This is the upper floor inside a small robot, 108 mm above the ground. Positions are x forward, y left, from the body's axis. Every screw is M3 or thinner.

- Posts below: (-25, ±41), (104, ±44).
- Circuit boards on spacers: 90 x 60 mm pattern centred at (10, 47); 48 x 36 mm at (5, -52).
- Bumper frames on top: (95, ±27.6), (77.5, ±46.9), (91.6, ±59.6). Each may pass on a 35 N blow struck 70 mm above the ground.
- A coin box hood, 74 x 36 mm, rises through at (25, -8).
- A funnel straddles the hood on two tenons, 2 x 10 mm, at (25 ± 39.5, 0), and is bonded.
- Snap bushings for leads at (78, 0) and (-34, -57): 15.9 mm holes, sheet up to 3.2 mm.
- A driver passes from below to a long screw in each bumper, at (110, ±58.7): keep 9 mm across free.

The body is lowered over it, so stay within x = -58 to 128 and y = ±110. We build 50 a year.

Everything here is a hole or an edge, so the deck is one flat sheet, cut on a CNC router with no tooling. A laser would melt ABS and give off hydrogen cyanide. The bushings grip sheet up to 3.2 mm, which settles 3 mm. ABS also bonds to the funnel and insulates under the boards.

The plan runs from x = -46 to 122 and is 172 mm wide, with 6 mm corner radii. The front corners are cut off at 42 degrees, parallel to the bumpers' faces, and so stay 1.7 mm clear of the driver's way.

The 35 N blow is the real load. Each front post stands within 27 mm of all three screws of its bumper frame, so the force reaches the post over a short piece of sheet.

The hood's window is 77 x 39 mm, 1.5 mm clear all round, since hood and deck are placed by different pieces. Notches in its two short sides take the funnel's tenons with 0.2 mm of play and so set its place before the glue cures. The router leaves the notches' four inner corners round; they are filed square, or the tenons won't enter. All eighteen screw holes are 3.4 mm.

The part in FreeCAD (millimetres):

```python
"""Deck. x and y are the body's; z = 0 is the deck's underside, 108 above the ground."""

import FreeCAD as App
import Part
from FreeCAD import Vector

PANEL_TURN = 42  # each bumper faces this far off the nose
CLEAR = 3.4
DECK_T = 3
POSTS = ((-25, 41), (-25, -41), (104, 44), (104, -44))
DECK_EDGE = ((-46, 86), (77, 86), (122, 36))  # the left half
DECK_HOLES = ((78, 0), (-34, -57))
CABLE_HOLE = 15.9
BOX_AT = (25, -8)
BOX_SIZE = (74, 84, 71)  # 0.43 litre inside with the lid's hood
BOX_R = 5
HOOD_SIZE = (BOX_SIZE[0], 36)
HOOD_PLAY = 1.5
HOOD_WINDOW = (HOOD_SIZE[0] + 2 * HOOD_PLAY, HOOD_SIZE[1] + 2 * HOOD_PLAY)  # in the deck
HINGE_AT = (107, -30)  # the left bumper's hinge: outward and across, as the bumper is seen square on
HINGE_Z = 205
FRAME_SCREWS = ((-18, -13), (-18, 13), (1, 13))
FUNNEL_X = BOX_AT[0]
FUNNEL_TENON, FUNNEL_PLAY = (2, 10), 0.2  # under each leg, in a notch of the deck's window
CONTROL_AT = (10, 47)
CONTROL_HOLES = (90, 60)
SOUND_AT = (5, -52)
SOUND_HOLES = (48, 36)


def grid(size):
    return [(i * size[0] / 2, j * size[1] / 2) for i in (-1, 1) for j in (-1, 1)]


def shifted(origin, points):
    return [(origin[0] + x, origin[1] + y) for x, y in points]


HANDS = (1, -1)
BUMPERS = [
    App.Placement(Vector(0, 0, 0), App.Rotation(Vector(0, 0, 1), hand * PANEL_TURN))
    * App.Placement(Vector(HINGE_AT[0], hand * HINGE_AT[1], HINGE_Z), App.Rotation())
    for hand in HANDS
]


def flat_places(places, points):
    spots = [place.multVec(Vector(x, y, 0)) for place in places for x, y in points]
    return [(spot.x, spot.y) for spot in spots]


DECK_STANDOFFS = shifted(CONTROL_AT, grid(CONTROL_HOLES)) + shifted(SOUND_AT, grid(SOUND_HOLES))
DECK_FRAME_SCREWS = [point for bumper, hand in zip(BUMPERS, HANDS) for point in flat_places([bumper], [(x, hand * y) for x, y in FRAME_SCREWS])]


def round_corners(shape, radius):
    return shape.makeFillet(radius, [e for e in shape.Edges if e.BoundBox.ZLength > DECK_T / 2])


def rounded_window(center, length, width, radius):
    corner = Vector(center[0] - length / 2, center[1] - width / 2, 0)
    return round_corners(Part.makeBox(length, width, DECK_T, corner), radius)


def holes(points, diameter):
    return [Part.makeCylinder(diameter / 2, DECK_T, Vector(x, y, 0)) for x, y in points]


outline = [Vector(x, -y, 0) for x, y in DECK_EDGE] + [Vector(x, y, 0) for x, y in DECK_EDGE[::-1]]
plan = Part.Face(Part.makePolygon(outline + outline[:1]))
deck = round_corners(plan.extrude(Vector(0, 0, DECK_T)), 6)

deck = deck.cut(holes([*POSTS, *DECK_STANDOFFS, *DECK_FRAME_SCREWS], CLEAR))
deck = deck.cut(holes(DECK_HOLES, CABLE_HOLE))
deck = deck.cut(rounded_window(BOX_AT, *HOOD_WINDOW, BOX_R))
deck = deck.cut(rounded_window((FUNNEL_X, 0), HOOD_WINDOW[0] + 2 * (FUNNEL_TENON[0] + FUNNEL_PLAY), FUNNEL_TENON[1] + 2 * FUNNEL_PLAY, FUNNEL_PLAY))

result = deck
Part.show(result)
```
